This link of a drone's camera gimbal joins the yaw motor above the camera to the roll motor behind it. The datum is where roll and pitch axes cross, y aft, z up. The yaw axis is at y 4. Its motor's 10 mm flange faces down at z 17.0, with M1.6 threads at x ±3.75 and a 4.2 mm hub, with a flat 1.8 mm from its axis toward +x, standing 1.5 mm lower. A fixed skirt round it, radius 6.1 to 7.1, ends at z 17.8; a 64° notch at its rear, 1.5 mm high, must limit yaw to ±25°. The gimbal floats on soft dampers in the drone's deck, whose underside is at z 18.5, with an opening round the motor over x ±9.2 and y -5.9 to 23.0. The rear dampers' ends, 4 mm across, hang to z 17.5 at x ±12.4, y 14.

The roll motor is 12 mm in diameter and 4.4 long, with a flat 5.6 mm below its axis. Its front is at y 18.4; its 10 mm flange carries the next link at y 16.9. The flange's upward lug, 5.85 mm in reach and 14° wide, must stop at ±33°. A lid closes the motor from behind. Leads run from one hollow shaft to the other. Ahead of y 16.9, the camera and the link that carries it need everything below z 13.6; beyond x ±7.5 that link's ends rise to z 15.3 at full roll. Peak torque is 0.006 N m; 100,000 a year.

Two motors at right angles, with a camera swinging between them, give an L: a flat top under the yaw flange and a leg down to the roll axis. The forces are tiny, but a springy link would disturb the stabilising, so it is moulded in PA6-GF30.

The top lies from z 14.4 to 17.0, which leaves 0.8 mm over the camera's room and 1.5 mm under the deck. At full yaw one of its side edges passes under a rear damper's end with 0.5 mm to spare. It is at most 14.5 mm wide, so it stays between the rising ends of the next link. A groove 3.6 mm wide and 1.3 deep in its underside takes the leads, and a cross groove sinks the two screw heads, with 1.3 mm of plastic left to clamp.

The leg is 6.5 mm thick and rounded below. Its pocket opens to the rear, has a flat to key the roll motor, and leaves about 1 mm of wall round it and in front. The front wall starts at y 17.4, a 0.5 mm running gap behind the next link. An arc-shaped slot in that wall catches the flange's lug at 33° either way.

For yaw, a peg 14° wide and 1.9 mm high stands on the top and runs in the skirt's notch: (64 - 14) / 2 = 25°.

CAD program (FreeCAD, mm):

```python
"""Yaw arm."""

import math
import FreeCAD as App
import Part
from FreeCAD import Vector

WALL = 1.0
DRAFT = 0.6
CLEAR = 1.8
YAW_Y = 4.0
DRIVE_D = 12.0
DRIVE_FLAT = 5.6
FLANGE_D = 10.0
FLANGE_SCREW = 3.75
HUB = 4.2
HUB_FLAT = 1.8
STOP_HALF = 7
ROLL_RANGE = (-33, 33)
YAW_ARM_R, YAW_ARM_LEG, YAW_ARM_TOP, WIRE_GROOVE = 7.1, (17.4, 23.9), (14.4, 17.0), (3.6, 1.3)  # the top has 1.5 of sway under the deck, but 0.5 under a damper's end at full yaw
YAW_PEG = (6.2, 7.5, 1.9)


def spot(axis, u, v, w):
    return Vector(*{"z": (u, v, w), "y": (u, w, v), "x": (w, u, v)}[axis])


def rectangle(u0, u1, v0, v1, r=0):
    return [(u0, v0, r), (u1, v0, r), (u1, v1, r), (u0, v1, r)]


def outline(corners, w, inset=0.0, axis="z"):
    """A closed wire through corners (u, v, radius), moved inward by inset, at w along the axis."""
    flat = [Vector(p[0], p[1], 0) for p in corners]
    sense = math.copysign(1, sum(a.cross(b).z for a, b in zip(flat, flat[1:] + flat[:1])))
    bends = []
    for k, p in enumerate(flat):
        a, b = (p - flat[k - 1]).normalize(), (flat[(k + 1) % len(flat)] - p).normalize()
        p = p + Vector(-a.y - b.y, a.x + b.x, 0) * (sense * inset / (1 + a.dot(b)))
        r, turn = corners[k][2] if len(corners[k]) > 2 else 0, math.atan2(a.cross(b).z, a.dot(b))
        r = r and max(r - inset * sense * math.copysign(1, turn), 0.2)
        leg = r * math.tan(abs(turn) / 2)
        bends.append([p - a * leg, p + (b - a).normalize() * (r / math.cos(turn / 2) - r), p + b * leg] if r else [p])
    bends = [[spot(axis, p.x, p.y, w) for p in bend] for bend in bends]
    edges = []
    for bend, following in zip(bends, bends[1:] + bends[:1]):
        if len(bend) > 1:
            edges.append(Part.Arc(*bend).toShape())
        if (bend[-1] - following[0]).Length > 1e-6:
            edges.append(Part.LineSegment(bend[-1], following[0]).toShape())
    return Part.Wire(edges)


def pad(corners, w0, w1, draft=DRAFT, axis="z"):
    """The outline extruded from w0 to w1; it narrows toward w1 by the draft."""
    if not draft:
        return Part.Face(outline(corners, w0, 0, axis)).extrude(spot(axis, 0, 0, w1 - w0))
    return Part.makeLoft([outline(corners, w0, 0, axis), outline(corners, w1, abs(w1 - w0) * math.tan(math.radians(draft)), axis)], True, True)


def block(x0, x1, y0, y1, z0, z1):
    return Part.makeBox(x1 - x0, y1 - y0, z1 - z0, Vector(x0, y0, z0))


def post(at, d, w0, w1, draft=0.0, axis="z"):
    """A round boss or hole from w0 to w1; it narrows toward w1 by the draft."""
    base, way, high = spot(axis, *at, w0), spot(axis, 0, 0, w1 - w0), abs(w1 - w0)
    if draft:
        return Part.makeCone(d / 2, d / 2 - high * math.tan(math.radians(draft)), high, base, way)
    return Part.makeCylinder(d / 2, high, base, way)


def polar(r, angle, about=(0, 0)):
    return about[0] + r * math.cos(math.radians(angle)), about[1] + r * math.sin(math.radians(angle))


def flatted(d, flat, w0, w1, axis="z", draft=0.0, way=(0, 1)):
    """A round seat with one flat, which lies toward way."""
    a = math.degrees(math.atan2(way[1], way[0]))
    corners = [polar(flat, a, polar(d, a + 90)), polar(flat, a, polar(d, a - 90)), polar(d, a + 180, polar(d, a - 90)), polar(d, a + 180, polar(d, a + 90))]
    return post((0, 0), d, w0, w1, draft, axis).common(pad(corners, w0, w1, draft, axis))


def sector(r0, r1, first, last, w0, w1, axis="z"):
    """A part of a ring, between two angles."""
    angles = (first, (first + last) / 2, last)
    inner = [spot(axis, *polar(r0, a), w0) for a in angles]
    outer = [spot(axis, *polar(r1, a), w0) for a in angles]
    wire = Part.Wire([
        Part.Arc(*outer).toShape(),
        Part.LineSegment(outer[2], inner[2]).toShape(),
        Part.Arc(*inner[::-1]).toShape(),
        Part.LineSegment(inner[0], outer[0]).toShape(),
    ])
    return Part.Face(wire).extrude(spot(axis, 0, 0, w1 - w0))


def stop_slot(middle, ends, w0, w1, axis):
    """The hole in a motor's seat for the flange, and the slot whose square ends stop the flange's lug."""
    hole = post((0, 0), FLANGE_D + 0.5, w0, w1, axis=axis)
    return hole.fuse(sector(1, DRIVE_D / 2 + 0.03, middle + ends[0] - STOP_HALF, middle + ends[1] + STOP_HALF, w0, w1, axis)).removeSplitter()


def yaw_arm_pocket():
    floor, back = YAW_ARM_LEG[0] + WALL, YAW_ARM_LEG[1] + 1
    pocket = flatted(DRIVE_D + 0.06, DRIVE_FLAT + 0.03, floor, back, "y", -0.5, (0, -1))
    pocket = pocket.fuse(pad(rectangle(-4.2, 4.2, 0, YAW_ARM_TOP[1] - 1.2, 1), floor, back, -DRAFT, "y")).removeSplitter()
    wires = block(-WIRE_GROOVE[0] / 2, WIRE_GROOVE[0] / 2, YAW_ARM_LEG[0] - 0.5, back, YAW_ARM_TOP[0] - 2, YAW_ARM_TOP[0] + WIRE_GROOVE[1])
    pocket = pocket.fuse(stop_slot(90, ROLL_RANGE, YAW_ARM_LEG[0] - 0.5, floor, "y")).removeSplitter()
    return pocket.fuse(wires).removeSplitter()


r, (front, back), (low, top), (wide, deep) = YAW_ARM_R, YAW_ARM_LEG, YAW_ARM_TOP, WIRE_GROOVE
axis = Vector(0, YAW_Y, 0)

arm = pad([(-r + 0.1, -r, r - 0.11), (r - 0.1, -r, r - 0.11), (r + 0.15, top), (-r - 0.15, top)], front - 1, back, 0, "y")
arm = arm.common(pad([(back, top), (back, -9), (front + 0.1, -9), (front - 0.17, top)], -9, 9, 0, "x"))
arm = arm.fuse(pad([(-r + 0.4, YAW_Y - 5.5, 5.5), (r - 0.4, YAW_Y - 5.5, 5.5), (r + 0.1, front + 0.5), (-r - 0.1, front + 0.5)], top, low, 1.0)).removeSplitter()
arm = arm.fuse(sector(*YAW_PEG[:2], 90 - STOP_HALF, 90 + STOP_HALF, top, top + YAW_PEG[2]).translated(axis)).removeSplitter()
arm = arm.cut(yaw_arm_pocket())
arm = arm.cut(block(-wide / 2, wide / 2, YAW_Y, front + 0.5, low - 1, low + deep))
arm = arm.cut(pad(rectangle(-FLANGE_SCREW - wide / 2, FLANGE_SCREW + wide / 2, -wide / 2, wide / 2, wide / 2 - 0.05), low - 1, low + deep, 0).translated(axis))
arm = arm.cut(flatted(HUB + 0.06, HUB_FLAT + 0.03, low - 1, top + 1, way=(1, 0)).translated(axis))
for x in (-FLANGE_SCREW, FLANGE_SCREW):
    arm = arm.cut(post((x, YAW_Y), CLEAR, low, top + 1))

result = arm.removeSplitter()
Part.show(result)
```
